If a wheel or axle breaks, an overhead monorail trolley must settle on its rail after a short drop. Design the block that lands.

- Datum: the rail's top face at its middle; x across the rail.
- The rail is aluminium, 80 mm wide. Its top wall is 8 mm thick over two hollows, which run from x = 8 to 32 on each side.
- The block hangs under a 15.88 mm steel plate whose underside is 25 mm above the rail. The plate has two 9 mm holes at x = ±15, reached from above.
- Guide rollers run beside the rail, with their inner faces at x = ±40.5.
- The drop should stay under 8 mm, and the block must clear the rail by at least 4 mm in normal travel.
- Load after a failure: 4.5 kN, plus the shock of landing.
- It must be replaceable after a landing.
- Quantity: 80 a year.

A landing block works in plain compression, so a thick piece of plate does the job. It is laser-cut from 19.05 mm S355 and hangs 5.95 mm above the rail, between the 4 and 8 mm limits.

The block is 56 × 36 mm. Less its threads and corners, that spreads 4.5 kN over about 1,900 mm² and keeps the static pressure on the aluminium near 2.4 MPa. If the solid 16 mm between the rail's hollows took it all, the pressure would be 7.8 MPa, still leaving room for shock. It also stays 12 mm inside the rollers on each side. The corners are rounded to 6 mm.

Two M8 threads at x = ±15 take screws from above. On landing, the force passes from the block's top face straight into the plate, so the screws only hold it in place. An M8 × 30 screw engages 14 mm of thread and ends 5 mm inside the block, so no tip can score the rail. After a landing, two screws release it.

CAD program (build123d, mm):

```python
"""Anti-drop lug. z = 0 is its top face, which lies on the plate, 25 mm above the rail's top; the block reaches down from there."""

from functools import cache
from build123d import *

LUG_X, LUG_H = 15, 19.05
X, Y, Z = Vector(1, 0, 0), Vector(0, 1, 0), Vector(0, 0, 1)
CUT = Mode.SUBTRACT
SIDES = (-1, 1)


def at(point, way=Z, across=None):
    """A place whose z axis points along way."""
    way = Vector(way)
    return Location(Plane(point, x_dir=across or (Y if abs(way.X) > 0.9 else X), z_dir=way))


def figure(*corners, plane=Plane.XY):
    """A closed sketch; a corner given as (x, y, r) is rounded."""
    with BuildSketch() as sketch:
        with BuildLine():
            Polyline(*[corner[:2] for corner in corners], close=True)
        make_face()
        for corner in corners:
            if len(corner) == 3:
                fillet(sketch.vertices().sort_by_distance((*corner[:2], 0))[0], corner[2])
    return plane * sketch.sketch


def holes(d, points, way=Z, depth=None):
    """Holes through all, or from their points along way to a depth."""
    with Locations(*[at(Vector(*point), way) for point in points]):
        if depth:
            Cylinder(d / 2, depth, align=(Align.CENTER, Align.CENTER, Align.MIN), mode=CUT)
        else:
            Hole(d / 2)


def rounded(length, width, r, centre=(0, 0), plane=Plane.XY):
    return figure(*[(centre[0] + a * length / 2, centre[1] + b * width / 2, r) for a, b in ((-1, -1), (1, -1), (1, 1), (-1, 1))], plane=plane)


@cache
def make_anti_drop_lug():
    with BuildPart() as lug:
        extrude(rounded(56, 36, 6), amount=LUG_H, dir=-Z)
        holes(8, [(side * LUG_X, 0) for side in SIDES])
    return lug.part


result = make_anti_drop_lug()
```
